- Stops a pull on a mains cord from reaching the terminals inside a table grill.
- Cord: rubber sheathed, 6.5 mm in diameter, three cores.
- Datum: the cord's axis. Below it, the housing has a narrow saddle whose top is 2.75 mm under the axis.
- On each side, 9 mm from the axis, stands a 6 mm plastic boss. Its top is 4 mm above the axis, and it has a pilot hole for a 2.9 mm thread-forming screw, driven from above.
- The safety standard's test for this mass of appliance: 60 N, pulled 25 times, with the sheath moving no more than 2 mm.
- It touches a live cord's sheath, so it must insulate and resist flame.
- Every grill has one: 100,000 a year.

An insulating, flame-retardant bar that stays stiff under two screws suits injection-moulded nylon with 30% glass, V0 grade.

The bar is 27 mm long, 9 mm wide and 3 mm thick, with a 3.2 mm clearance hole over each boss. It seats on the bosses, so the squeeze is set by the parts and not by how hard somebody turns the screws.

A ridge under the middle reaches down 1.25 mm. Between it and the saddle remain 4 − 1.25 + 2.75 = 5.5 mm for a 6.5 mm cord, a squeeze of 15%. The ridge is under 2 mm wide, so it bites into the sheath instead of resting on it; its sides taper by 15°, which also frees it from the mould. Whether it holds 60 N is for the pull test to show.

The shape parts at its underside and needs no slide.

The part in CadQuery (millimetres):

```python
"""Cord clamp. z = 0 is the bar's underside, 4 mm above the cord's axis; CORD_Z and CLAMP_Z are the heights of the two above the table."""

import cadquery as cq

DRAFT = 1
RIVET_HOLE = 3.2
CORD_D = 6.5
CORD_Z = 52
CLAMP_Z = 56
CLAMP_X = 9
CLAMP_T = 3
CLAMP_GAP = 5.5


def downward(z):
    return cq.Plane(origin=(0, 0, z), xDir=(1, 0, 0), normal=(0, 0, -1))


clamp = (
    cq.Workplane("XY")
    .slot2D(2 * CLAMP_X + 9, 9)
    .extrude(CLAMP_T, taper=DRAFT)
)

# the ridge that bites into the sheath
ridge = (
    cq.Workplane(downward(0))
    .rect(CORD_D + 3, 1.8)
    .extrude(CLAMP_Z - CORD_Z - CLAMP_GAP / 2, taper=15)
)

clamp = (
    clamp.union(ridge)
    .faces(">Z")
    .workplane(origin=(0, 0, CLAMP_T))
    .rarray(2 * CLAMP_X, 1, 2, 1)
    .hole(RIVET_HOLE)
)

result = clamp
```
